- Purpose: the front ring of a camera head. It frames the lens and hides the gap round it.
- Datum: tilt axis; x forward along the lens axis.
- Lens: 44 mm across, clear glass 35 mm, front at x 45.2.
- Two head shells close round this part from above and below. Together they are 88.8 mm across at x 45, with an inward lip 2.2 mm thick, of 80.4 mm bore, from x 43.2 to 45.4. A slot 1.5 mm wide at the bottom of the lip fixes the angle.
- The zoom block's case behind it ends at x 36.7.
- When the head tilts, nothing may reach further than 72 mm from the tilt axis.
- It sees only knocks and cleaning, indoors.
- 4,000 a year, with no screw visible from the front.

Because the shells close from two sides, they can trap the ring, and it needs no screws. Eight ribs at the back, four above and four below, are notched for the lip with 0.1 mm of play. A ninth at the bottom enters the slot and sets the angle.

It is moulded in PC-ABS and pulled along the lens axis. The notches lie across that pull, so a slide above and one below form them. This is why the ribs stand in upper and lower groups.

Inside, a funnel narrows from 59 to 43 mm and ends at x 47, 1.8 mm ahead of the lens. It overlaps the edge of the 44 mm rim and leaves the glass free. Outside, a broad bevel falls from the nose at x 61 to the 89 mm rear edge. Its furthest point lies 69 mm from the tilt axis. Eight shallow teardrop dimples, 45° apart, decorate the bevel.

The model, in CadQuery:

```python
"""Bezel."""

import math
import cadquery as cq

WALL = 2  # covers and head shells
SEAM = 0.4  # shadow gap between two covers
NOSE_X, MOUTH_R, NOSE_R = 61, 29.6, 31.6
BEZEL_X, BEZEL_R, BEVEL_ARC = 52.4, 44.5, 60
FUNNEL_X, FUNNEL_R = 47, 21.6
BARREL_X, BARREL_R, TAPER = 45, 44.4, 1
MARKS, MARK_FROM, MARK_TO, MARK_WIDE, MARK_SLIM, MARK_DEPTH = 8, 36, 40, 2.4, 1.2, 0.5
LIP_BORE = 40.2
LIP_CONE = 4
LIP_PLAY = 0.1
HOOK_Y, HOOK_T, HOOK_R, HOOK_X = (24, 31), 1.2, (36.8, 42.1), 40.6  # the bezel's ribs hook behind that lip, clear of the lens

SECTION = cq.Plane(origin=(0, 0, 0), xDir=(0, 1, 0), normal=(0, 0, -1))  # radius and x


def tan(degrees):
    return math.tan(math.radians(degrees))


def polar(r, degrees):
    return (r * math.cos(math.radians(degrees)), r * math.sin(math.radians(degrees)))


def outline(corners, plane="XY"):
    """A closed wire. A third number makes the side that arrives there an arc of that radius, bulging left."""
    path = cq.Workplane(plane).moveTo(*corners[0][:2])
    for x, y, *radius in corners[1:]:
        path = path.radiusArc((x, y), radius[0]) if radius else path.lineTo(x, y)
    return path.close()


def turned(corners, plane=SECTION):
    """A body of revolution from its (radius, height) profile."""
    return outline(corners, plane).revolve(360, (0, 0, 0), (0, 1, 0))


def blade(y, top):
    """A rib from the bottom up to top, HOOK_T thick at its tip, that widens toward its root."""
    tip = HOOK_T / 2
    root = tip + (NOSE_X - HOOK_X) * tan(0.5)
    return (
        cq.Workplane("XY", origin=(0, 0, -BEZEL_R))
        .polyline([(HOOK_X, y - tip), (NOSE_X, y - root), (NOSE_X, y + root), (HOOK_X, y + tip)])
        .close()
        .extrude(BEZEL_R + top)
    )


def barrel_r(x, inset=0.0):
    return BARREL_R - (BARREL_X - x) * tan(TAPER) - inset


def bevel_point(r):
    """A point on the bezel's bevel and the way out of it there, as x and radius."""
    a, b = cq.Vector(BEZEL_R - 0.1, BEZEL_X), cq.Vector(NOSE_R, NOSE_X)
    out = cq.Vector(b.y - a.y, a.x - b.x).normalized()
    centre = (a + b) * 0.5 - out * math.sqrt(BEVEL_ARC**2 - (b - a).Length ** 2 / 4)
    rise = math.sqrt(BEVEL_ARC**2 - (r - centre.x) ** 2)
    return cq.Vector(centre.y + rise, r), cq.Vector(rise, r - centre.x) * (1 / BEVEL_ARC)


def teardrop():
    """One dimple: a ball at its wide inner end, a smaller one at its outer end, and the cone between."""
    ends = []
    for r, wide, deep in ((MARK_FROM, MARK_WIDE, MARK_DEPTH), (MARK_TO, MARK_SLIM, MARK_DEPTH / 2)):
        at, out = bevel_point(r)
        ball = (wide**2 / 4 + deep**2) / (2 * deep)
        ends.append((at + out * (ball - deep), ball))
    (a, big), (b, small) = ends
    along = b - a
    long = along.Length
    lean = math.degrees(math.asin((big - small) / long))
    (r0, z0), (r1, z1) = polar(big, lean), polar(small, lean)
    plane = cq.Plane(origin=a.toTuple(), xDir=(along.y, -along.x, 0), normal=(0, 0, 1))
    return turned([(0, -big), (r0, z0, -big), (r1, long + z1), (0, long + small, -small)], plane)


def lip_room():
    """The ring that the shells' lip takes behind the bezel."""
    neck, front = LIP_BORE - LIP_PLAY, BARREL_X - WALL

    def behind(r):
        return front + LIP_CONE * (1 - r / barrel_r(front, WALL)) - LIP_PLAY

    return turned([(neck, behind(neck)), (BEZEL_R, behind(BEZEL_R)), (BEZEL_R, BARREL_X + SEAM), (neck, BARREL_X + SEAM)])


def bezel_ribs():
    """Eight ribs are notched for the lip, so that the closed shells trap the bezel; the ninth, at the bottom, is its key."""
    (inner, tip), back, wall = HOOK_R, BARREL_X + SEAM, BEZEL_R - WALL / 2
    room = turned([(inner, HOOK_X), (tip - 0.8, HOOK_X), (tip, HOOK_X + 0.8), (tip, back), (wall, back), (wall, BEZEL_X - 0.5),
                   (inner - 0.3, bevel_point(inner)[0].x - WALL / 2)])
    return (
        blade(HOOK_Y[0], BEZEL_R)
        .union(blade(HOOK_Y[1], BEZEL_R))
        .mirror("XZ", union=True)
        .cut(lip_room())
        .union(blade(0, 0))
        .intersect(room)
    )


def make_bezel():
    back, funnel = BARREL_X + SEAM, (MOUTH_R - FUNNEL_R) / (NOSE_X - FUNNEL_X)
    profile = outline([(BEZEL_R, back), (BEZEL_R - 0.1, BEZEL_X), (NOSE_R, NOSE_X, -BEVEL_ARC), (MOUTH_R, NOSE_X), (FUNNEL_R, FUNNEL_X),
                       (FUNNEL_R + 2.2, FUNNEL_X), (MOUTH_R + 2.2 - 2.2 * funnel, NOSE_X - 2.2),
                       (BEZEL_R - WALL - 0.15, BEZEL_X - 1, BEVEL_ARC - WALL), (BEZEL_R - WALL, back)])
    section = cq.Sketch().face(profile.val()).vertices(">Y or >>X[-2]").fillet(0.6).reset()
    bezel = cq.Workplane(SECTION).placeSketch(section).revolve(360, (0, 0, 0), (0, 1, 0))
    bezel = bezel.union(bezel_ribs())
    mark = teardrop()
    for k in range(MARKS):
        bezel = bezel.cut(mark.rotate((0, 0, 0), (1, 0, 0), 360 / MARKS * k))
    return bezel


result = make_bezel()
```
